Each main blade of a small helicopter turns about a steel spindle. This part closes the inner end of the blade's grip and passes the blade's pull to a thrust bearing.

Distances run inboard from the thrust bearing's face:

- 0 mm: bearing washer, 35 mm outside, 21 mm bore.
- 1 to 21 mm: a drawn needle bush, 26 mm outside, to be held tightly. The spindle inside it is 20 mm.
- 10 mm: end face of the grip. Its M36 × 1 thread runs from there to the bearing. An M3 set screw in the grip, at 4 mm, locks the thread.
- 23 mm: ends of the hub's two cheeks, 32 mm apart, their upper corners rounded to 9 mm, starting 12 mm above the level spindle's axis. The blade rises up to 8.2° about a cross pin at 43 mm, and must not touch them.
- 24 mm: spindle shoulder, which must not be touched.
- A control arm limits the radius to 22 mm.

Pull: 15 kN at flight speed. The joint must come apart for greasing.

Rain and vibration. 60 a year.

The pull enters through the thread and leaves at the end face, so those two lie as close together as they can: 8 mm of M36 × 1 thread, ending at the bearing. On the ring between 26 and 35 mm, 15 kN makes 35 MPa, which 7075 bears without a steel insert.

Everything here is round about one axis, so the part is turned. Bush seat, thread and end face share that axis, and the bearing stays square.

The bore is 25.98 mm, a press fit for the bush. A 1 mm lip at the outer end, with a 22 mm hole, stops it. A short groove behind the thread lets the tool run out, and lets the flange seat on the grip.

That flange is 42 mm across and 11 mm long. It stays 3 mm off the spindle's shoulder and within the 22 mm radius. The hub's cheeks are nearer: 2 mm with the blade level, and 0.4 mm with it fully raised, so the flange can't be longer. Two 4 mm holes in its rim take a pin spanner, so the joint opens for greasing. The grip's set screw is loosened first, and tightened again afterwards with fresh thread lock: it keeps vibration from unscrewing the collar.

CAD program (CadQuery, mm):

```python
"""Grip collar. It holds the inner needle bearing, and its end carries the blade's pull to the thrust bearing.

Z runs outboard from the cross pin on which the blade rises; the thrust bearing's face lies at z = 43.
"""

import cadquery as cq

PRESS = 0.02  # the seat is so much smaller than the needle bush
GRIP_THREAD = (36, 1)
GRIP_BEARINGS = (22, 58)
THRUST_AT = 43
GRIP_FROM = 33
GRIP_HIGH = 42

size, pitch = GRIP_THREAD
start = GRIP_BEARINGS[0]
edge = 0.5
lip_edge = 0.4
thread_edge = 0.32

flange = GRIP_HIGH / 2
relief = (size - 1.6 * pitch) / 2
thread = size / 2
thread_from = GRIP_FROM + 2 * pitch
seat = (26 - PRESS) / 2
lip = 22 / 2
lip_from = THRUST_AT - 1

# half section (radius, z), with the edges that stand out chamfered
collar = (
    cq.Workplane("XZ")
    .polyline([
        (seat + edge, start),
        (flange - edge, start),
        (flange, start + edge),
        (flange, GRIP_FROM - edge),
        (flange - edge, GRIP_FROM),
        (relief, GRIP_FROM),
        (relief, thread_from),
        (thread - thread_edge, thread_from),
        (thread, thread_from + thread_edge),
        (thread, THRUST_AT - edge),
        (thread - edge, THRUST_AT),
        (lip + lip_edge, THRUST_AT),
        (lip, THRUST_AT - lip_edge),
        (lip, lip_from + lip_edge),
        (lip + lip_edge, lip_from),
        (seat, lip_from),
        (seat, start + edge),
    ])
    .close()
    .revolve(360, (0, 0), (0, 1))
)

# spanner holes
for side in (-1, 1):
    collar = collar.cut(
        cq.Workplane("XZ", origin=(0, side * GRIP_HIGH / 2, GRIP_FROM - 5))
        .circle(4 / 2)
        .extrude(side * 4)
    )

result = collar
```
